A robot's link rod joint has a fork, an eye between its cheeks, and a 60 mm pin pushed in from the far side. This bush carries the pin's near end in the near cheek. From the joint's middle plane, the bearing's inner ring ends at 29.75 mm, the pin at 48 mm, and the cheek runs from 45 to 80 mm with an 80 mm bore. An 80 mm lip seal in the eye runs on the bush at 31 to 41 mm. The eye swings through 115°. The joint carries 75 kN, half of it here, and an M16 screw entering from outside must draw the bush against the bearing ring. Dust and water reach the outside. 240 a year.

The bush is support, clamp and seal track at once. It is turned from 42CrMo4 and ground outside and in the bore, so that both are true to each other. The seal track is hardened against grit under the lip.

It is 50.25 mm long, from the bearing ring to the cheek's outer face. The outside is 79.96 mm and slides into the cheek: 37.5 kN on 80 × 35 mm is 13 MPa. A 2 mm taper leads it in.

The bore takes the pin to a depth of 20.25 mm. The pin fills only 18.25 of that, so the M16 screw presses the bush on the bearing ring and not on the pin's end. A 30 mm thick end wall carries the screw. The head sits in a 17 mm deep counterbore, 1 mm below the cheek's face.

CAD program (build123d, mm):

```python
"""Pin bush. It stands on its bearing-ring end at z = 0, which is 29.75 mm from the joint's middle plane; z runs outward to the cheek's outer face."""

import math
from collections import namedtuple
from build123d import *

UP = (0, 0, 1)
FAR = (0, 1, 0)
BACK = (1, 0, 0)
SLIP = 0.04
CLEARANCE = {3: 3.4, 4: 4.5, 5: 5.5, 6: 6.6, 8: 9, 10: 11, 12: 13.5, 16: 17.5, 20: 22}
HEAD_SEAT = {6: 11, 8: 15, 10: 18, 12: 20, 16: 26, 20: 33}


def rounded(*corners):
    """A face through corners (u, v) or (u, v, radius)."""
    points, runs = [Vector(c[0], c[1]) for c in corners], []
    for k, corner in enumerate(corners):
        here, radius = points[k], corner[2] if len(corner) > 2 else 0
        back, ahead = (points[k - 1] - here).normalized(), (points[(k + 1) % len(points)] - here).normalized()
        half = math.radians(back.get_angle(ahead)) / 2
        leg = radius / math.tan(half)
        runs.append((here + back * leg, here + (back + ahead).normalized() * (radius / math.sin(half) - radius), here + ahead * leg) if radius else (here,))
    edges = []
    for run, following in zip(runs, runs[1:] + runs[:1]):
        if len(run) == 3:
            edges.append(Edge.make_three_point_arc(*run))
        edges.append(Edge.make_line(run[-1], following[0]))
    return Face(Wire(edges))


def turned(profile, at=(0, 0, 0), way=UP):
    """A profile of corners (radius, height), revolved about the line through at along way."""
    return Plane(at, z_dir=way) * Solid.revolve(Plane.XZ * rounded(*profile), 360, Axis.Z)


def cut_away(*solids):
    add(list(solids), mode=Mode.SUBTRACT)


def face_plane(at, way):
    """The plane at a spot, with z out of the work."""
    return Plane(at, x_dir=FAR if abs(way[0]) > 0.99 else Vector(BACK) - Vector(way) * way[0], z_dir=-Vector(way))


def drill(groups):
    for holes in groups:
        r = holes.d / 2
        if holes.kind == "sink":
            profile = [(0, -r), (r + 1, 1), (0, 1)]
        elif holes.thread:
            profile = [(0, -holes.depth), (r, -holes.depth), (r, -holes.thread_depth), (holes.thread / 2, -holes.thread_depth), (holes.thread / 2, 1), (0, 1)]
        else:
            profile = [(0, -holes.depth - 0.6 * r * (holes.kind == "point")), (r, -holes.depth), (r, 1), (0, 1)]
        tool = turned(profile)
        cut_away(*[face_plane(spot, holes.way) * tool for spot in holes.spots])


CHEEK_OUT = 80
PIN_D = 80
ROD_BEARING, ROD_BEARING_Y = (60, 110, 23.75, 22, 19), 6  # 30212
Lathework = namedtuple("Lathework", "outside inside holes")
CONE_BACK = ROD_BEARING_Y + ROD_BEARING[2]
BUSH_WALL = 30
ROD_JOURNAL_R = (ROD_BEARING[0] - SLIP / 2) / 2
PIN_R = (PIN_D - SLIP) / 2
BUSH_LENGTH, BUSH_SEAT = CHEEK_OUT - CONE_BACK, 17
PIN_BUSH = Lathework(
    [(PIN_R - 2, 0), (PIN_R, 3), (PIN_R, BUSH_LENGTH - 1), (PIN_R - 1, BUSH_LENGTH)],
    [(ROD_JOURNAL_R + 1, 0), (ROD_JOURNAL_R + SLIP / 2, 1), (ROD_JOURNAL_R + SLIP / 2, BUSH_LENGTH - BUSH_WALL), (CLEARANCE[16] / 2, BUSH_LENGTH - BUSH_WALL),
     (CLEARANCE[16] / 2, BUSH_LENGTH - BUSH_SEAT), (HEAD_SEAT[16] / 2, BUSH_LENGTH - BUSH_SEAT), (HEAD_SEAT[16] / 2, BUSH_LENGTH)], [])


def lathe_blank(work):
    ends = [(0, work.outside[0][1]), (0, work.outside[-1][1])]
    return turned(work.outside + (work.inside or ends)[::-1])


work = PIN_BUSH

with BuildPart() as piece:
    add(lathe_blank(work))
    drill(work.holes)

result = piece.part
```
